One shaft takes the drive from a gearbox near one side of a shuttle to chain sprockets at both sides. Positions are along the shaft, from the vehicle's middle.
- Gearbox: hollow output, bore 25 with an 8 mm keyway, 76 long, centred at +335
- Sprockets: one at −395 and one at +395, each 28 wide, bore 25 with an 8 mm keyway, fixed by a set screw
- Bearing units: bore 25, at ±435, on side plates whose inner faces are at ±451
- Torque: 69 N m continuous and 207 peak at the gearbox, shared equally by the two sprockets; 188 rpm, both ways
- The shaft is pushed through the gearbox from one end, with the gearbox's key already in it.
- Quantity: 200 a year

All five neighbours have a 25 mm bore, so steps would only add work and block the push through the gearbox. The shaft is plain ground C45 bar, sawn, faced to 896 mm and chamfered. It ends 3 mm short of each side plate.

Each side carries half the peak, 104 N m. On the 21 mm left under a keyway that is 57 MPa of shear. The long side, 730 mm, twists by about 1.4° at peak, which a chain drive can bear.

The gearbox key is 63 mm and takes the full 207 N m at about 100 MPa on its flank. The sprocket keys are 25 mm and see about 160 MPa. All three keyways lie on one line and are milled in one set-up.

CAD program (OpenSCAD, mm):

```openscad
// Cross shaft.

$fn = 96;

TOOTH_W = 7.2;
SPROCKET_L = 28;
LANE_FACE = 513;
FLANGE_TO = 50;
SPROCKET_SEAT = 76;
WALL_T = 12;
SIDE_X = LANE_FACE - FLANGE_TO - WALL_T;
CROSS_D = 25;
CROSS_HALF = SIDE_X - 3;
GEARBOX_X = 335;
ROW_X = [for (depth = [TOOTH_W / 2, SPROCKET_L + TOOTH_W / 2, 2 * SPROCKET_L - TOOTH_W / 2])
    LANE_FACE - SPROCKET_SEAT - depth];  // pair, front and rear chains
KEY_W = 8;  // DIN 6885: width, depth in shaft
KEY_DEPTH = 4;
LEAD_IN = 0.5;
SIDES = [-1, 1];

DOUBLE_X = (ROW_X[1] + ROW_X[2]) / 2;
DOUBLE_KEYS = [for (s = SIDES) [s * DOUBLE_X, 25]];  // z, length
GEARBOX_KEY = [GEARBOX_X, 63];
CROSS_SHAFT_KEYS = concat(DOUBLE_KEYS, [GEARBOX_KEY]);

// A round rod along z with a lead-in chamfer at both ends.
module rod(d, low, high) {
    rotate_extrude()
        polygon([
            [0, high],
            [d / 2 - LEAD_IN, high],
            [d / 2, high - LEAD_IN],
            [d / 2, low + LEAD_IN],
            [d / 2 - LEAD_IN, low],
            [0, low]
        ]);
}

// A keyway on the +x side of a shaft along z, from its floor outwards.
module shaft_keyway(d, z, length) {
    translate([d / 2 - KEY_DEPTH, 0, z])
        rotate([0, 90, 0])
            linear_extrude(height = d)
                hull()
                    for (s = SIDES)
                        translate([s * (length - KEY_W) / 2, 0])
                            circle(d = KEY_W);
}

difference() {
    rod(CROSS_D, -CROSS_HALF, CROSS_HALF);
    for (key = CROSS_SHAFT_KEYS)
        shaft_keyway(CROSS_D, key[0], key[1]);
}
```
